- Covers one long side of a plate reader's heated, dark measuring chamber. It should cut the bare sheet's heat loss by a third and keep light out under the hood's edge.
- The chamber is at up to 40 °C, the room at 18 °C or more.
- Hood side: flat aluminium, 380 mm long. Measured up from the deck, its lower edge is at 0.5 mm and its roof at 61 mm.
- Inside the hood, a wall 8 mm thick stands on the deck at each end, flush with the hood's end.
- The deck reaches 3 mm beyond the hood at the front, and much further at the rear.
- A separate roof sheet laps over the part's top edge at 61 mm. It covers the middle 360 mm of the hood's length.
- Room: at the rear a cable grommet stands 7.7 mm from the hood.
- It carries only its own weight, and is lifted off with the hood for service.
- Front and rear take the same piece: two a reader, 1600 a year.

A sheet that only has to hold back heat and light can be plain foam, die-cut to a rectangle of 380 × 61 mm and glued to the hood.

The thickness is 5 mm. Foam of about 0.04 W/(m K) then adds 0.005 / 0.04 = 0.125 m²K/W. The bare sheet has about 2 × 1/8 = 0.25 m²K/W from the air on its faces, so the loss falls by a third. It also leaves 2.7 mm to the grommet.

At 61 mm high, the foam stands on the deck and ends level with the roof. Between its rounded corners it therefore closes the 0.5 mm gap under the hood to light and air, and the roof sheet closes over its top edge, except for the last 10 mm at each end. At the front it still rests on 3 mm of deck.

The length is the hood's full 380 mm. A piece of 360 mm, to match the roof sheet, stops 10 mm short at each end: the end wall stands behind only 8 of those 10 mm, so 2 mm of the gap opens straight into the chamber, and the foam's rounded corner widens the opening. At 380 mm the rounded corner bares at most 2 mm of the gap, in front of the end wall, and the foam laps the wall's other 6 mm. The last 10 mm at each end must still be tested for light. The outline is symmetrical, so one piece fits both sides.

The model, in FreeCAD:

```python
"""Side insulation, drawn lying flat and centred on the origin.

x runs along the hood and y upward, with the deck at y = -30.5; z is the thickness.
The constants are places in the whole reader, where the deck is at height 60.
"""

import FreeCAD as App
import Part
from FreeCAD import Vector

DECK = 60
HOOD_X = (32, 412)
HOOD_Z = 118
HOOD_T = 3
ROOF = HOOD_Z + HOOD_T
FOAM_T = 5

size = (HOOD_X[1] - HOOD_X[0], ROOF - DECK)  # the hood's full length, to lap the end walls
t = FOAM_T
r = 2

flat = Part.makeBox(size[0], size[1], t, Vector(-size[0] / 2, -size[1] / 2, 0))
upright = [e for e in flat.Edges if e.BoundBox.ZLength > t / 2]
result = flat.makeFillet(r, upright)
Part.show(result)
```
